- A pull for a light acrylic door, 4 mm thick, held shut by a small magnet. Users wear laboratory gloves, often wet.
- Fixed by one M4 countersunk screw from behind, which stands 5.5 mm out of the door's front face. The door's hole is 4.5 mm.
- A rubber O-ring, 14 mm inside and 2 mm thick, goes round it for grip. It must not roll off when pulled.
- The other door's pull stands 40 mm away, centre to centre; fingers must fit between them.
- Two doors on each machine, 120 pulls a year.

A plain cylinder is enough here, turned from aluminium bar. At 16 mm across it leaves 24 mm to its neighbour, or 22 mm between the rings, which is room for a gloved finger. It stands 18 mm out of the door, with a 1 mm chamfer at the front edge.

The O-ring sits in a groove 2.2 mm wide and 1 mm deep. The groove's floor is 14 mm across, the ring's own inside size, so half the ring is buried and half stands out to be gripped. The groove is centred 13 mm from the door, so fingers close behind the ring, and nearly 4 mm of metal in front keeps it from being pulled off.

The flat back takes an M4 thread 8 mm deep. The screw uses 5.5 mm of it and clamps the door before it can reach the end.

CAD program (OpenSCAD, mm):

```openscad
// Door knob.

$fn = 96;

PITCH = 0.7;  // M4
KNOB_D = 16;
KNOB_L = 18;
KNOB_RING = 13;
RING_SEAT = 2.2;

eps = 0.01;
r = KNOB_D / 2;

// A blind thread going up from z = 0, with two pitches of core hole and the drill's point beyond it.
module tap(d, depth) {
    core = d - PITCH;
    end = depth + 2 * PITCH;
    rotate_extrude()
        polygon([
            [0, -eps],
            [d / 2, -eps],
            [d / 2, depth],
            [core / 2, depth],
            [core / 2, end],
            [0, end + 0.3 * core]
        ]);
}

difference() {
    rotate_extrude()
        difference() {
            polygon([[0, 0], [r, 0], [r, KNOB_L - 1], [r - 1, KNOB_L], [0, KNOB_L]]);
            // seat of the grip ring
            translate([r - 1, KNOB_RING - RING_SEAT / 2])
                square([1 + eps, RING_SEAT]);
        }
    tap(4, 8);
}
```
